- Joins the pointer of a spoke tension meter to its lever, through a curved slot in the frame, and stops the lever at both ends of the slot.
- Datum: the lever's front face. The lever is 3 mm thick with a 5 mm hole.
- The frame plate lies 2 to 5 mm in front. The slot is 8 mm wide; its ends can be placed to suit this part.
- The lever may sway 0.9 mm toward or away from the frame without rubbing.
- A clear plastic washer, 0.8 mm thick with a 5.2 mm bore, sits loose under the pointer and must not be clamped.
- An M3 screw from behind draws the pointer down with about 1,700 N.
- Stop load: 94 N steady; an estimated 700 N when the lever snaps back.
- 4,000 a year.

Clamping through plastic would let the pointer work loose, so this spacer gives it a metal seat. A 5 mm nose, 0.9 mm long, passes through the washer and leaves it 0.1 mm of freedom. The seat around the 3.2 mm bore is 11.6 mm², so 1,700 N presses on it with about 147 MPa.

The sleeve is 6.5 mm across, 0.75 mm clear of each side of the slot. It reaches 6.2 mm forward, which holds the washer 1.2 mm in front of the frame. At the back, a flange 0.8 mm thick leaves the same 1.2 mm. Both exceed the 0.9 mm sway.

The flange is 11 mm across and steadies the sleeve against the stop load. Even 700 N at mid-frame tips it with only 2.5 N m, while the clamped flange resists about 9 N m. A 5.03 mm spigot, 2.7 mm long, presses into the lever.

It is turned from 303 stainless in one chucking and drilled through.

CAD program (FreeCAD, mm):

```python
"""Pointer spacer."""

import FreeCAD as App
import Part
from FreeCAD import Vector

PLATE_T = 3
PLATE_GAP = 2
EDGE = 0.3  # chamfer on turned pieces
SCREW_HOLE = 3.2
SPIGOT_HOLE, SPIGOT_L, PRESS = 5, 2.7, 0.03  # the spigot is pressed in, and ends inside the lever
SPACER_D, SPACER_FLANGE_D, NOSE_D, NOSE_L = 6.5, 11, 5, 0.9
SPACER_PLAY = 1.2  # washer and flange stay clear of the frame when a spoke tips the lever
SPACER_L, SPACER_FLANGE_T = PLATE_GAP + PLATE_T + SPACER_PLAY, PLATE_GAP - SPACER_PLAY

spigot = Part.makeCylinder((SPIGOT_HOLE + PRESS) / 2, SPIGOT_L, Vector(0, 0, -SPIGOT_L))
spigot = spigot.makeChamfer(EDGE, [e for e in spigot.Edges if e.BoundBox.ZMax < -SPIGOT_L / 2])
flange = Part.makeCylinder(SPACER_FLANGE_D / 2, SPACER_FLANGE_T)
body = Part.makeCylinder(SPACER_D / 2, SPACER_L - SPACER_FLANGE_T, Vector(0, 0, SPACER_FLANGE_T))
nose = Part.makeCylinder(NOSE_D / 2, NOSE_L, Vector(0, 0, SPACER_L))
hole = Part.makeCylinder(SCREW_HOLE / 2, SPIGOT_L + SPACER_L + NOSE_L + 2, Vector(0, 0, -SPIGOT_L - 1))

spacer = spigot.multiFuse([flange, body, nose]).cut(hole).removeSplitter()

result = spacer
Part.show(result)
```
